A lift plate rises 60 mm, and two fixed inductive sensors must report when it nears either end. Design the target that moves with the plate.

- Sensors: 12 mm across, sensing range 4 mm on steel, lying level one above the other. With the lift down, their axes are 97 and 47 mm below the plate's underside.
- A sensor lets go once the target's lower edge has risen about 4 mm past its axis.
- The lower one must change within the first 10 mm of lift, the upper one within the last 5 mm, before the stop.
- Two M4 threads in the plate's underside, 30 mm apart, lie 21 mm beyond the sensors' faces.
- Free height under the plate with the lift down: 130 mm.
- No load except vibration.
- 50 a year.

Inductive sensors reach their full range only on steel, so the flag is DC01 sheet and not aluminium. It is laser cut and folded once: a web that hangs past the sensors and a foot under the plate.

The web's length does the timing. At 100 mm its lower edge starts 3 mm below the lower sensor's axis, so that sensor lets go after 3 + 4 = 7 mm of lift. The upper one follows after 53 + 4 = 57 mm, 3 mm before the stop.

The foot is 28 mm deep, with its holes 19 mm from the web's face. That puts the web 2 mm from the sensors, half their range. The 4.5 mm holes allow a little adjustment.

A width of 44 mm covers the 12 mm sensors generously and leaves almost 5 mm of sheet beside each hole. Sheet of 1.5 mm is stiff enough to hang free. The lower corners are rounded for the fitter's hands.

The model, in CadQuery:

```python
"""Limit flag."""

import cadquery as cq

SIDES = (-1, 1)  # left and right, or front and rear
CLEARANCE = {3: 3.4, 4: 4.5, 5: 5.5, 6: 6.6, 8: 9, 10: 11}
FLAG_H = 100
FLAG_T = 1.5
BRACKET_W, BRACKET_FOOT, BRACKET_HOLE, BRACKET_PITCH = 44, 28, 19, 30


def pair(pitch):
    return [(s * pitch / 2, 0) for s in SIDES]


def angle_bracket(width, height, foot, t, foot_holes, foot_hole_d):
    """A web that hangs from y = 0, with a foot folded toward +z there."""
    return (
        cq.Workplane("YZ")
        .moveTo(-height, 0)
        .lineTo(-2 * t, 0)
        .tangentArcPoint((0, 2 * t), relative=False)
        .lineTo(0, foot)
        .lineTo(-t, foot)
        .lineTo(-t, 2 * t)
        .tangentArcPoint((-2 * t, t), relative=False)
        .lineTo(-height, t)
        .close()
        .extrude(width / 2, both=True)
        .edges("|Z")
        .edges("<Y")
        .fillet(3)
        .faces(">Y")
        .workplane(origin=(0, 0, 0))
        .pushPoints(foot_holes)
        .hole(foot_hole_d)
    )


def make_limit_flag():
    return angle_bracket(BRACKET_W, FLAG_H, BRACKET_FOOT, FLAG_T, [(x, BRACKET_HOLE) for x, _ in pair(BRACKET_PITCH)], CLEARANCE[4])


result = make_limit_flag()
```
